The front end of a planetary gearbox bolts to the machine and carries the output shaft. Positions are from the mounting face; minus is toward the gears.

- Machine: 60 mm centring bore, four M6 screws on a 70 mm circle at 45 degrees.
- Ring gear: 80 mm outside, 72 mm bore. Its end face is at -15 mm, and the bore is free to -33.5 mm. It has a 4 mm radial hole at -20.5 mm, at 270 degrees, midway between two of the M6 screws. The gears need it central.
- Shaft bearings: two 6005 (47 mm outside), from +1 to -11 and from -13 to -25 mm. They are preloaded by drawing the inner rings together.
- Planet carrier: 54 mm across, turning from -26 to -34 mm.
- Loads: 650 N across the shaft at +22 mm, which puts 1.9 kN on the front bearing and 1.25 kN on the rear; 61 N m peak.
- 3,000 a year.

Everything that must run true sits on one axis, so this is a turned part. The spigot and both bearing seats are finished in one holding, from 7075-T6 bar.

Between the seats stands a 2 mm land with a 42 mm bore. The outer rings bear on it from both sides, which gives the preload something to pull against. The seats are 46.98 mm, 0.02 mm tight, because aluminium grows more than the bearings. That allowance is used up about 40 K above room temperature; hotter than that, the rings sit slightly loose.

The 71.98 mm spigot reaches 18 mm into the ring. It continues as a skirt round the carrier, with 1 mm of clearance, so the long fit costs no length. A cross hole takes a 4 mm spring pin against turning.

The 60 mm pilot stands 3 mm high round the front bearing. The M6 threads are 10 mm deep.

The model, in build123d:

```python
"""Output flange, built about z. Its skirt ends at z = 0, toward the gears; the mounting face is at z = 33, and the pilot rises from it.

Stations (names ending in _X) are measured from the gearbox's motor end, so the mounting face is at station 99.5.
"""

import math
from build123d import *

FINE_PRESS = 0.02
CENTRING = 0.02
LEAD = 0.5  # lead-in chamfer
EDGE = 0.3  # broken edge
PITCH = {2.5: 0.45, 3: 0.5, 4: 0.7, 5: 0.8, 6: 1, 8: 1.25}
DRILL_POINT = 140
B6005 = (25, 47, 12, 31)
DOWEL = (4, 10, 0.8)
ADAPTER_L = 39.5
BARREL_OD, RING_L, FLANGE_L = 80, 45, 15
RING_X = ADAPTER_L
SEAM_X = RING_X + RING_L
FACE_X = SEAM_X + FLANGE_L
PILOT_D, PILOT_H, MOUNT_PCD, MOUNT_DEPTH = 60, 3, 70, 10  # size 80 output face: pilot 60 h7, 4 x M6 on 70
OUTPUT_SPIGOT_D = 72
OUTPUT_SEAT = 18
SKIRT_BORE = 56
OUTER_BEARING_X, LAND_T, LAND_BORE = 88.5, 2, 42
INNER_BEARING_X = OUTER_BEARING_X - LAND_T - B6005[2]
DOWEL_X = 79
DOWEL_ANGLE = 270


def polar(radius, angle):
    return radius * math.cos(math.radians(angle)), radius * math.sin(math.radians(angle))


def outline(origin, *corners):
    """A half section as (radius, z), from corners (diameter, station) or (diameter, station, chamfer)."""
    spots = [Vector(c[0] / 2, c[1] - origin) for c in corners]
    points = []
    for k, (corner, spot) in enumerate(zip(corners, spots)):
        if len(corner) == 3:
            points += [spot + (other - spot).normalized() * corner[2] for other in (spots[k - 1], spots[(k + 1) % len(spots)])]
        else:
            points.append(spot)
    return [(p.X, p.Y) for p in points]


def half_section(points, radius=0):
    with BuildSketch(Plane.XZ) as section:
        Polygon(*points, align=None)
        if radius:
            fillet([v for v in section.vertices() if v.X > 0], radius)
    return section.sketch


def groove(diameter, floor, start, width):
    """The four corners of a groove, in the order in which an outline meets them."""
    return (diameter, start), (floor, start), (floor, start + width), (diameter, start + width)


def drilled_depth(size, thread):
    return thread + 3 * PITCH[size]


def tapped_hole(size, thread):
    """A blind tapped hole, down from z = 0, with its run-out and drill point."""
    core, depth = size - PITCH[size], drilled_depth(size, thread)
    point = core / 2 / math.tan(math.radians(DRILL_POINT / 2))
    with BuildPart() as hole:
        revolve(half_section(outline(0, (0, 0), (size, 0), (size, -thread), (core, -thread), (core, -depth), (0, -depth - point))))
    return hole.part


def radial(angle, radius, z):
    """A place on a round face, with its z pointing outward."""
    return Plane((*polar(radius, angle), z), x_dir=(0, 0, 1), z_dir=(*polar(1, angle), 0)).location


OUTPUT_FLANGE_X, SKIRT_X = SEAM_X - OUTPUT_SEAT, INNER_BEARING_X + LEAD
OUTPUT_SPIGOT = OUTPUT_SPIGOT_D - CENTRING  # the ring slides on cold and is turned until its pin goes in; retaining compound then locks it
OUTPUT_SEAT_D = B6005[1] - FINE_PRESS  # a class tighter than in steel, as the flange grows when warm
OUTPUT_FLANGE_OUTLINE = outline(  # its spigot runs on round the carrier as a skirt
    OUTPUT_FLANGE_X, (OUTPUT_SEAT_D, SKIRT_X, LEAD), (SKIRT_BORE, SKIRT_X), (SKIRT_BORE, OUTPUT_FLANGE_X, LEAD), (OUTPUT_SPIGOT, OUTPUT_FLANGE_X, LEAD),
    (OUTPUT_SPIGOT, SEAM_X), (BARREL_OD, SEAM_X, EDGE), (BARREL_OD, FACE_X, EDGE), (PILOT_D, FACE_X), (PILOT_D, FACE_X + PILOT_H, LEAD),
    (OUTPUT_SEAT_D, FACE_X + PILOT_H, LEAD), *groove(OUTPUT_SEAT_D, LAND_BORE, OUTER_BEARING_X, -LAND_T))
DOWEL_DEPTH = DOWEL[1] - (BARREL_OD - OUTPUT_SPIGOT_D) / 2 + 1.5

with BuildPart() as flange:
    revolve(half_section(OUTPUT_FLANGE_OUTLINE))
    with Locations((0, 0, FACE_X - OUTPUT_FLANGE_X)), PolarLocations(MOUNT_PCD / 2, 4, 45):
        add(tapped_hole(6, MOUNT_DEPTH), mode=Mode.SUBTRACT)
        CounterSinkHole(6 / 2, 6 / 2 + EDGE, depth=MOUNT_DEPTH, counter_sink_angle=90)
    with Locations(radial(DOWEL_ANGLE, OUTPUT_SPIGOT / 2, DOWEL_X - OUTPUT_FLANGE_X)):
        Hole(DOWEL[0] / 2, depth=DOWEL_DEPTH)

result = flange.part
```
